- Steadies two fuel hoses on their way from a generator's tank up to its engine, which rocks on rubber mounts.
- Datum: the tank's deck, midway between the hoses. They rise upright, 60 mm either side of it, and are 21 mm thick.
- The only support is a skid rail of 6 mm steel. Its inner face lies 89 mm outboard of the hoses' axes, and is flat from 44 to 251 mm above the deck.
- The hoses are held 560 mm above the deck by bought P-clips with M6 screws. A clip's loop has its middle 12.8 mm off the mounting face and 20.8 mm to the side of its screw.
- A battery begins 126 mm to one side of the datum.
- A fitter may grab the part near the clips: 300 N toward the engine.
- Diesel, oil and warm air. 300 a year.

The clips sit well above the rail and 76 mm inboard of it, so the stay is a Z: a leg flat on the rail, a step inward, and an upright plate behind the hoses. It is laser cut and bent twice, then welded to the rail and painted with it.

The plate's face lies 12.8 mm behind the hoses' axes, so the clips hold them without bending them aside. The two M6 holes are 78.4 mm apart, with the clips' loops pointing outward. At 140 mm wide the plate backs both loops, and stays 56 mm from the battery.

The fitter's grip sets the thickness. From the clips down to the step the lever is about 320 mm, which gives 300 × 320 / 840 = 114 MPa in 6 mm sheet. In 3 mm it would be four times that, well over the 235 MPa yield of S235. The 6 mm also give the M6 screws six turns of thread, so no nuts are needed behind the plate.

CAD program (build123d, mm):

```python
"""Hose stay.

x = 0 is midway between the hoses, whose axes stand at y = 470; y points outboard, to the rail. The tank's deck lies at z = 535.
"""

from build123d import *

DIP_AT = ((1820, 470), (1700, 470))  # fuel supply and return
SKID_T, SKID_R = 6, 8
SKID_WEB = 565  # outer face of the rails' webs
SKID_IN = SKID_WEB - SKID_T
SHEET = 2
STAY_Z, STAY_HALF, STAY_CLIP_Z, FUEL_CLIP = (690, 770, 1120), 70, 1095, 20  # holds the fuel hoses
CLIP_WALL = 2.8
CLIP_TAIL = 8
ADD = Mode.ADD
CUT = Mode.SUBTRACT
ALONG = {"X": (1, 0, 0), "Y": (0, 1, 0), "Z": (0, 0, 1)}


def across(axis, at):
    return {"X": Plane.YZ.offset(at), "Y": Plane.XZ.offset(-at), "Z": Plane.XY.offset(at)}[axis]


def push(sketch, axis, start, end, mode=ADD):
    """Extrudes a section along an axis."""
    extrude(across(axis, min(start, end)) * sketch, amount=abs(end - start), dir=ALONG[axis], mode=mode)


def boss(axis, start, end, diameter, places=((0, 0),), bore=0, mode=ADD):
    with BuildSketch(mode=Mode.PRIVATE) as sketch:
        with Locations(*places):
            Circle(diameter / 2)
            if bore:
                Circle(bore / 2, mode=CUT)
    push(sketch.sketch, axis, start, end, mode)


def holes(axis, start, end, diameter, places=((0, 0),)):
    boss(axis, start, end, diameter, places, mode=CUT)


def fold(axis, start, end, points, t=SHEET, r=None):
    """Folded sheet: the points follow one face, the metal lies t to their left, and bends have the inside radius r."""
    r, face = r or t, [Vector(p) for p in points]
    ways = [(b - a).normalized() for a, b in zip(face, face[1:])]
    lefts = [Vector(-w.Y, w.X) for w in ways]
    back = [p + (m + n) * (t / (1 + m.dot(n))) for p, m, n in zip(face, [lefts[0], *lefts], [*lefts, lefts[-1]])]
    with BuildSketch(mode=Mode.PRIVATE) as section:
        Polygon(*[(p.X, p.Y) for p in face + back[::-1]], align=None)
        for k in range(1, len(face) - 1):
            outer, inner = (face[k], back[k]) if ways[k - 1].cross(ways[k]).Z > 0 else (back[k], face[k])
            fillet(section.vertices().sort_by_distance(inner)[0], r)
            fillet(section.vertices().sort_by_distance(outer)[0], r + t)
    push(section.sketch, axis, start, end)


def clip_middle(d):
    """From a P-clip's screw to the middle of its loop: along its legs, and off the face."""
    return d / 2 + CLIP_WALL + CLIP_TAIL, d / 2 + CLIP_WALL


STAY_X, STAY_Y = (DIP_AT[0][0] + DIP_AT[1][0]) / 2, DIP_AT[0][1] + clip_middle(FUEL_CLIP)[1]
STAY_HOLES = [(side * (DIP_AT[0][0] - STAY_X - clip_middle(FUEL_CLIP)[0]), STAY_CLIP_Z) for side in (1, -1)]

foot, knee, top = STAY_Z
with BuildPart() as stay:
    fold("X", -STAY_HALF, STAY_HALF, [(STAY_Y, top), (STAY_Y, knee), (SKID_IN - SKID_T, knee), (SKID_IN - SKID_T, foot)], SKID_T, SKID_R)
    holes("Y", STAY_Y, STAY_Y + SKID_T, 6, STAY_HOLES)  # M6

result = stay.part
```
